- Closes the back of a gimbal motor, holds the rear shaft bearing and carries the angle sensor's board.
- Everything is measured from the housing's rear face, outward positive.
- Housing: 53 mm outside, 42 mm bore, four M2.5 threads on a 23.75 mm radius.
- On the pan motor, the four cap screws also hold a 2 mm plate on the cap, which carries the gimbal's battery.
- Bearing 6803 (17 x 26 x 5 mm), from -2.5 to +2.5 mm, with a 0.5 mm wave washer outside it to preload the shaft.
- The shaft's end, with its magnet, is at +4.5 mm and must turn freely.
- Sensor board: 37 mm round, underside at +7.5 mm, two 2.7 mm holes 15.5 mm either side of the axis.
- Radial load on the bearing: about 400 N.
- Four motors in each of ten gimbals a year make 40.

The bearing must be centred on the housing's bore, so the part is turned from 6061, with its pilot and bearing seat cut in one chucking. The pilot is 41.97 mm across and 2.5 mm long, and it takes the radial load; the screws only hold the cap on, and on the pan motor the battery's plate with it.

The seat is 26.02 mm across, so the outer ring slips in and can move while the wave washer sets the preload. It is then bonded there. The seat's 5.5 mm depth holds bearing and washer together. Beyond it, a 23 mm hole leaves a lip for the washer and lets the shaft's end through.

A 38 mm boss rises to 7.5 mm and puts the board 3 mm from the magnet. Its two M2.5 threads pass outside the bearing seat with 1.2 mm of metal between. Around the boss, a 4 mm flange takes the four cap screws, whose heads clear it by 2.5 mm.

The model, in CadQuery:

```python
"""Drive cap."""

import cadquery as cq

PITCH = {2.5: 0.45, 3: 0.5, 4: 0.7, 5: 0.8, 6: 1, 6.35: 1.27, 8: 1.25}
CLEAR = {2.5: 2.9, 3: 3.4, 4: 4.5, 5: 5.5, 6: 6.4, 6.35: 6.6}
LEAD_IN = 0.4
DRIVE_D = 53
STATOR_D = 42
SMALL_BEARING = {"outer": 26, "width": 5, "lip_hole": 23}
RING_PLAY = 0.02
CAP_T, CAP_SPIGOT, CAP_SCREW_R, BOSS_D, BOSS_TOP, WAVE_GAP = 4, 2.5, 23.75, 38, 7.5, 0.5
LID_SCREWS = (-15.5, 15.5)


def tap(body, points, d, depth):
    """A blind thread, drilled three pitches deeper."""
    body = body.pushPoints(points).hole(d, depth)
    return body.pushPoints(points).hole(round(d - PITCH[d], 2), depth + 3 * PITCH[d])


r, s, lip = DRIVE_D / 2, STATOR_D / 2 - 0.015, SMALL_BEARING["lip_hole"] / 2

# A fitted bore with a lead-in at its mouth
seat = (SMALL_BEARING["outer"] + RING_PLAY) / 2
seat_top = SMALL_BEARING["width"] + WAVE_GAP - CAP_SPIGOT

p = (
    cq.Workplane("XZ")
    .polyline([
        (seat + LEAD_IN, -CAP_SPIGOT), (s - LEAD_IN, -CAP_SPIGOT), (s, LEAD_IN - CAP_SPIGOT), (s, 0),
        (r, 0), (r, CAP_T - LEAD_IN), (r - LEAD_IN, CAP_T),
        (BOSS_D / 2, CAP_T), (BOSS_D / 2, BOSS_TOP), (lip, BOSS_TOP),
        (lip, seat_top), (seat, seat_top), (seat, LEAD_IN - CAP_SPIGOT),
    ])
    .close()
    .revolve(360, (0, 0), (0, 1))
)
p = (
    p.faces(">Z").workplane(origin=(0, 0, BOSS_TOP))
    .polarArray(CAP_SCREW_R, 45, 360, 4)
    .hole(CLEAR[2.5])
)
p = tap(p, [(0, y) for y in LID_SCREWS], 2.5, 5.5)

result = p
```
